A valve body stands on an actuator, and this part joins them. Zero is the actuator's top face on its axis: z up, y along the pipe.

- Actuator: M8 threads at x = ±35; a breather at 24 mm radius, 135 degrees from +x, to stay open.
- Body: pipe axis at z = 70. The flange's face is at y = 10, with M6 bolts at x = ±23.7, z = 46.3. A 51.5 mm hub projects 3 mm from it.
- Coupling on the axis, 24.9 mm across up to z = 19.5, tapering to 18 mm at z = 24, and 18 mm from there up to z = 31.
- Pointer, z = 6 to 16: body of 18 mm radius, and a blade at z = 14 to 16 reaching 40.7 mm, which swings from -x to +y and must be seen.
- Leave 15 mm round the 50.5 mm pipe ferrule for its clamp.

It returns 20 N m about z. The shut angle must be adjustable by 2 degrees. Wet surroundings; 3,000 a year; stay within 85 x 85 mm.

A plate straight up from the actuator to y = 10 would run into the coupling, so the sheet goes round behind. The foot lies on the actuator, a wall rises at y = 34 to 36.5, a step slopes forward under the pipe clamp, and an upright meets the flange.

It is one piece of 2.5 mm 304, laser cut, bent three times at 2.5 mm inside radius, and tumbled. The upright is notched to 54.5 mm round the hub.

The blade reaches past the wall, so a 39.5 x 9 mm window lets it through. The M8 holes are slots, 9 x 11 mm: 1.5 mm of travel each way at 35 mm radius is 2.5 degrees. Four tapered slots follow ISO 5211 circles F04 to F07, and one leaves the breather open.

The torque pulls at one M6 bolt and presses at the other with 20,000 / 47.4 = 422 N. The window weakens the wall, so its twist should be measured.

The model, in FreeCAD:

```python
"""Bracket. The foot's underside on z = 0."""

from math import asin, cos, radians, sin, tan

import FreeCAD as App
import Part
from FreeCAD import Vector

VALVE_Z = 214
FLANGE_T = 10
BOLT_CIRCLE = 67
BOLT_XY = BOLT_CIRCLE / 2 * cos(radians(45))
ACTUATOR_H = 144
SCREW_X = 35
SHEET, BEND_R, BRACKET_W = 2.5, 2.5, 83
FOOT_ARC, FOOT_FRONT, FOOT_HOLE = 43, 38.5, 33.5
SLOT_ENDS = ((21, 6), (35, 8.4))  # radius and width at each end: ISO 5211 flanges F04 to F07
WALL_Y, STEP_H, STEP_SLOPE, BRACKET_H, CORNER = 36.5, 23.5, 10, 58, 4
WINDOW_X, WINDOW_W = -26, 39.5  # the pointer swings into the window
WINDOW_Z, WINDOW_H, WINDOW_R = 8, 9, 1.5
NOTCH_D, EAR_HOLE = 54.5, 7
SCREW_HOLE, SCREW_SLOT = 9, 11  # slotted, to set the shaft in line with the stem

Y_AXIS, Z_AXIS = Vector(0, 1, 0), Vector(0, 0, 1)


def bracket_sides():
    """The corners (y, z) of the sheet's two sides: foot, wall, sloping step and upright."""
    slope = radians(STEP_SLOPE)
    half = SHEET / 2 / cos(slope)  # half the step's thickness, measured upright

    def step(y):
        return STEP_H + (WALL_Y - SHEET / 2 - y) * tan(slope)

    wall, upright = WALL_Y, FLANGE_T + SHEET
    below = [(-FOOT_FRONT, 0), (wall, 0), (wall, step(wall) + half),
             (upright, step(upright) + half), (upright, BRACKET_H)]
    wall, upright = WALL_Y - SHEET, FLANGE_T
    above = [(-FOOT_FRONT, SHEET), (wall, SHEET), (wall, step(wall) - half),
             (upright, step(upright) - half), (upright, BRACKET_H)]
    return below, above


def foot_slot(ends):
    (x0, w0), (x1, w1) = ends
    flare = asin((w1 - w0) / 2 / (x1 - x0))
    dx, dy = sin(flare) / 2, cos(flare) / 2
    a, b = Vector(x0 - w0 * dx, w0 * dy, 0), Vector(x0 - w0 * dx, -w0 * dy, 0)
    c, d = Vector(x1 - w1 * dx, -w1 * dy, 0), Vector(x1 - w1 * dx, w1 * dy, 0)
    outline = Part.Wire([
        Part.Arc(a, Vector(x0 - w0 / 2, 0, 0), b).toShape(),
        Part.makeLine(b, c),
        Part.Arc(c, Vector(x1 + w1 / 2, 0, 0), d).toShape(),
        Part.makeLine(d, a),
    ])
    return Part.Face(outline).extrude(Vector(0, 0, SHEET))


def edges_along_y(shape):
    return [e for e in shape.Edges if abs(e.tangentAt(e.FirstParameter).y) > 0.999]


below, above = bracket_sides()
corners = [Vector(-BRACKET_W / 2, y, z) for y, z in below + above[::-1]]
bracket = Part.Face(Part.makePolygon(corners + corners[:1])).extrude(Vector(BRACKET_W, 0, 0))

inner, outer = BEND_R, BEND_R + SHEET
bends = zip(below[1:4] + above[1:4], (outer, outer, inner, inner, inner, outer))
for (y, z), radius in bends:
    corner = Vector(0, y, z)
    edge = min(bracket.Edges, key=lambda e: e.CenterOfMass.distanceToPoint(corner))
    bracket = bracket.makeFillet(radius, [edge])
top = [e for e in edges_along_y(bracket) if e.CenterOfMass.z > BRACKET_H - 0.01]
bracket = bracket.makeChamfer(CORNER, top)

# round front, shaft hole, screw holes and tapered slots
left, right = Vector(-FOOT_ARC, 0, 0), Vector(FOOT_ARC, 0, 0)
back_right, back_left = Vector(FOOT_ARC, FOOT_ARC, 0), Vector(-FOOT_ARC, FOOT_ARC, 0)
outline = Part.Wire([
    Part.Arc(left, Vector(0, -FOOT_ARC, 0), right).toShape(),
    Part.makeLine(right, back_right),
    Part.makeLine(back_right, back_left),
    Part.makeLine(back_left, left),
])
bracket = bracket.common(Part.Face(outline).extrude(Vector(0, 0, BRACKET_H)))

bracket = bracket.cut(Part.makeCylinder(FOOT_HOLE / 2, SHEET))
travel = (SCREW_SLOT - SCREW_HOLE) / 2
screw_slot = foot_slot(((-travel, SCREW_HOLE), (travel, SCREW_HOLE))).rotated(Vector(), Z_AXIS, 90)
for x in (-SCREW_X, SCREW_X):
    bracket = bracket.cut(screw_slot.translated(Vector(x, 0, 0)))
for angle in (45, 135, 225, 315):
    bracket = bracket.cut(foot_slot(SLOT_ENDS).rotated(Vector(), Z_AXIS, angle))

window = Part.makeBox(WINDOW_W, SHEET, WINDOW_H, Vector(WINDOW_X, WALL_Y - SHEET, WINDOW_Z))
bracket = bracket.cut(window.makeFillet(WINDOW_R, edges_along_y(window)))

# round the valve's hub
hub_z = VALVE_Z - ACTUATOR_H
bracket = bracket.cut(Part.makeCylinder(NOTCH_D / 2, SHEET, Vector(0, FLANGE_T, hub_z), Y_AXIS))
for x in (-BOLT_XY, BOLT_XY):
    ear = Vector(x, FLANGE_T, hub_z - BOLT_XY)
    bracket = bracket.cut(Part.makeCylinder(EAR_HOLE / 2, SHEET, ear, Y_AXIS))

result = bracket.removeSplitter()
Part.show(result)
```
